Background: a drone's centre box has two 2 mm plates held 44 mm apart by metal blocks. This wall closes the rear side and lets the battery plugs through. Datum: the wall's centre.

- Both plates have slots 11.2 x 1.7 mm at 53.5 mm either side of centre. They must hold the wall; no screws are available there.
- The corner blocks leave 223.8 mm between them at the wall's inner face.
- Two battery plugs pass side by side and need at least 90 x 20 mm.
- The blocks carry the arm loads; the wall sees only handling and tugs on the leads.
- It must not stand proud of the plates.
- Outdoor use, 300 a year.

With no real load, the wall can be as thin as its slots suggest: 1.5 mm carbon-epoxy sheet (phenolic laminate in the parts list), with 0.2 mm of play in a 1.7 mm slot. It is routed flat in one pass.

The body is 223 x 44 mm, which leaves 0.4 mm at each end beside the blocks. Two tabs on each long edge, 10 mm wide, reach 2 mm into the plates and end flush with their outer faces. Their tips are rounded by 0.5 mm to find the slots. The body is exactly as high as the gap between the plates, so a wall cut over size would hold them off the blocks: its 44 mm is cut to +0/-0.2 mm. So is the 2 mm length of each tab, or it could stand proud of the plate that the body rests on.

A router can't cut a sharp inner corner, and a radius at the tab's root would hold the wall off the plate. A small relief circle on either side of each tab removes it.

The plug window is 110 x 24 mm with 6 mm corners, so that leads don't bear on a sharp notch. It leaves 10 mm of wall above and below.

Bare cut carbon is abrasive and conducts: leads that rub on it can wear through and short the battery. So the window's edge is sanded round, sealed and lined with slotted nylon edge trim, which bends round the corners and is glued on. The trim is at most 1.5 mm thick on the edge, which leaves 107 x 21 mm for the plugs. Its lips are no thicker, and stay within the plates, which reach 2 mm beyond the wall's outer face.

CAD program (CadQuery, mm):

```python
"""Rear wall. The origin is the centre of its inner face, and z points outward."""

import cadquery as cq

LEAD_IN = 0.5
PLATE_T = 2
BOX_H = 44  # the body is cut to +0/-0.2, and so is each tab's length
WALL_L = 223
WALL_T = 1.5
TAB_AT, TAB_W, TAB_RELIEF = 53.5, 10, 2
REAR_WINDOW = (110, 24)  # for the battery plugs; its edge is sealed and lined with nylon trim, at most 1.5 thick


def wall_shape():
    reliefs = [
        (x + side * (TAB_W + TAB_RELIEF) / 2, y)
        for x in (-TAB_AT, TAB_AT)
        for side in (-1, 1)
        for y in (-BOX_H / 2, BOX_H / 2)
    ]
    wall = (
        cq.Workplane("XY")
        .rect(WALL_L, BOX_H)
        .extrude(WALL_T)
        .cut(
            cq.Workplane("XY")
            .pushPoints(reliefs)
            .circle(TAB_RELIEF / 2)  # clears the cutter's radius at the tab's root
            .extrude(WALL_T)
        )
    )
    tab = (
        cq.Workplane("XY", origin=(0, BOX_H / 2, 0))
        .box(TAB_W, PLATE_T, WALL_T, centered=(True, False, False))
        .edges("|Z and >Y")
        .fillet(LEAD_IN)
    )
    for x in (-TAB_AT, TAB_AT):
        upper = tab.translate((x, 0, 0))
        wall = wall.union(upper).union(upper.mirror("XZ"))
    return wall


window = (
    cq.Workplane("XY")
    .rect(*REAR_WINDOW)
    .extrude(WALL_T)
    .edges("|Z")
    .fillet(6)
)

result = wall_shape().cut(window)
```
